This part carries a pump drive and closes the top, front and right of its bay. Datum, in mm: x right from the bay's centre, y rearward from the left wall's front lap, z up from the shelf.

- Drive: 108 wide, 128 high, 1.4 kg, 140 N down. M4 screws from the rear at x ±48, z 52.5 and 170.5. Its 44 fan blows up through fins at y 1 to 54.
- Cabinet: M4 screw from the front at x 85, z 21, meeting face y −8; M5 screws down at x 85, y 25 and 131.
- Left wall, outer face x −75: flange top z 207.8, pegs Ø4.8 at x −66, y 10 and 130; front lap against y 0, dimple Ø5.5 × 0.3 at x −66, z 57.5.
- Tray ears on that flange: x −75 to −60, 16 wide, y 28 and 85.
- Rail end, joined inside: x 73.8, y 108 to 127, z 20 to 42.
- Earth continuity; 1,500 a year.

The drive needs a stiff upright seat, and the earth path needs bare metal, so I use unpainted 1.2 mm galvanised steel, turret punched and folded. Plate and right wall both fold from the roof. The wall's 17 mm lap closes the corner across the plate's front and is spot welded at z 57.5, level with the drive's lower end. Without it the plate's right edge would hang free below the fold.

The plate stops at z 47.5, the drive's underside, so air can enter below. Above the fins twelve 5 × 50 mm slots give 3,000 mm², twice the fan's circle; twelve more continue rearward.

Plain sheet holds under two M4 threads, so the tapped holes have 2.5 mm collars. Those for the drive point forward and leave its seat flat. Foot and tab fold out from the wall to the cabinet's screws. The roof has 5 mm holes for the pegs and notches with 0.5 mm round the tray's ears. A shallow seat in the plate takes the left lap's dimple.

The model, in build123d:

```python
"""Chassis."""

from build123d import *

T, BEND_R = 1.2, 1.2
BEND = T + BEND_R
RELIEF, CORNER = 0.6, 5
M4 = 4
M4_CLEAR = 5
COLLAR_H = 1.3
WIDTH, DEPTH, HEIGHT = 150, 140, 209
WALL_X = WIDTH / 2
PLATE_X, PLATE_Z = WALL_X - BEND, 47.5
LAP_W, LAP_TOP = 17, 184
ROOF_LAP_X = -66
PEGS_Y = (10, 130)
VENT, VENT_PITCH, VENT_COUNT, VENT_Y = (5, 50), (9, 56), (12, 2), 62  # roof slots over the drive's fins and case
WELD_D, WELD_SEAT_D, WELD_H, WELD_X, WELD_Z = 5.5, 7.5, 0.3, 66, 57.5
TAB_Y, TAB_Z0, TAB_Z1, NOTCH_R = -8, 4, 38, M4_CLEAR / 2
TAB_Z = (TAB_Z0 + TAB_Z1) / 2
FOOT_X, MOUNT_X = 92, 85
FOOT_HOLE, FOOT_HOLES_Y = 6, (25, 131)
DRIVE_PITCH, DRIVE_Z = (96, 118), 111.5
DRIVE_SCREWS = [(sx * DRIVE_PITCH[0] / 2, DRIVE_Z + sz * DRIVE_PITCH[1] / 2) for sx in (-1, 1) for sz in (-1, 1)]
TRAY_GAP = 0.5
EAR_W = 16
EAR_L = 15
TOP_EARS_Y = (28, 85)
STANDING = (Align.CENTER, Align.CENTER, Align.MIN)


def facing_rear(x, y, z):
    return Plane((x, y, z), x_dir=(-1, 0, 0), z_dir=(0, 1, 0)).location


def folded(*corners):
    """The section of a sheet whose middle line runs through the corners."""
    with BuildSketch() as section:
        with BuildLine():
            FilletPolyline(*corners, radius=BEND_R + T / 2)
        trace(line_width=T)
    return section.sketch


def side_wall(top, inner_x):
    """A right-hand wall with its foot, tab and lap; its top is folded in as far as inner_x."""
    wall, lap_y, tab_y = WALL_X - T / 2, -T / 2, TAB_Y + T / 2
    with BuildPart() as side:
        with BuildSketch(Plane.XZ.offset(-BEND)):
            add(folded((inner_x, top - T / 2), (wall, top - T / 2), (wall, T / 2), (FOOT_X, T / 2)))
        extrude(amount=DEPTH - BEND, dir=(0, 1, 0))
        with Locations((WALL_X - T, T, LAP_TOP)):  # closes the corner below its relief
            Box(T, BEND, top - BEND - RELIEF - LAP_TOP, align=Align.MIN)
        with BuildSketch(Plane.XY.offset(PLATE_Z)):  # lap
            add(folded((wall, BEND), (wall, lap_y), (WALL_X - LAP_W, lap_y)))
        extrude(amount=LAP_TOP - PLATE_Z, dir=(0, 0, 1))
        with BuildSketch(Plane.XY.offset(TAB_Z0)):  # tab
            add(folded((wall, BEND), (wall, tab_y), (FOOT_X, tab_y)))
        extrude(amount=TAB_Z1 - TAB_Z0, dir=(0, 0, 1))
        corners = side.edges().filter_by(lambda edge: abs(edge.length - T) < 0.01)
        chamfer([edge for edge in corners if round(edge.center().X, 2) in (WALL_X - LAP_W, FOOT_X)], CORNER)
        fillet(side.edges().sort_by_distance((wall, BEND, TAB_Z1))[0], NOTCH_R)
        with Locations(*[(MOUNT_X, y, 0) for y in FOOT_HOLES_Y]):  # for M5 screws into the cabinet's shelf
            Cylinder(FOOT_HOLE / 2, T, align=STANDING, mode=Mode.SUBTRACT)
        with Locations(facing_rear(MOUNT_X, TAB_Y, TAB_Z)):  # collar, tapped M4 for a screw through the cabinet's upright
            Cylinder((M4 + T) / 2, T + COLLAR_H, align=STANDING)
            Cylinder(M4 / 2, T + COLLAR_H, align=STANDING, mode=Mode.SUBTRACT)
        with Locations(facing_rear(WELD_X, -T, WELD_Z)):  # the dimple in which the lap is spot welded
            Cylinder(WELD_D / 2, T + WELD_H, align=STANDING)
            Cylinder(WELD_D / 2, WELD_H, align=STANDING, mode=Mode.SUBTRACT)
    return side.part


with BuildPart() as chassis:
    with BuildSketch(Plane.YZ.offset(-PLATE_X)):  # the plate, folded down from the roof
        add(folded((2 * BEND, HEIGHT - T / 2), (T / 2, HEIGHT - T / 2), (T / 2, PLATE_Z)))
    extrude(amount=2 * PLATE_X, dir=(1, 0, 0))
    with Locations(*[facing_rear(x, 0, WELD_Z) for x in (-WELD_X, WELD_X)]):  # seats for the dimples, so that the laps lie flat
        Cylinder(WELD_SEAT_D / 2, T + WELD_H, align=STANDING)
        Cylinder(WELD_SEAT_D / 2, WELD_H, align=STANDING, mode=Mode.SUBTRACT)
    add(side_wall(HEIGHT, -PLATE_X))
    with Locations(*[facing_rear(x, -COLLAR_H, z) for x, z in DRIVE_SCREWS]):  # collars, tapped M4
        Cylinder((M4 + T) / 2, T + COLLAR_H, align=STANDING)
        Cylinder(M4 / 2, T + COLLAR_H, align=STANDING, mode=Mode.SUBTRACT)
    with BuildSketch(Plane.XY.offset(HEIGHT)):
        with Locations((0, VENT_Y)), GridLocations(*VENT_PITCH, *VENT_COUNT):
            Rectangle(*VENT)
        with Locations(*[(ROOF_LAP_X, y) for y in PEGS_Y]):
            Circle(M4_CLEAR / 2)
        with Locations(*[(EAR_L / 2 - WALL_X, y) for y in TOP_EARS_Y]):  # notches for the tray's ears
            Rectangle(EAR_L + 2 * TRAY_GAP, EAR_W + 2 * TRAY_GAP)
    extrude(amount=-T, mode=Mode.SUBTRACT)

result = chassis.part
```
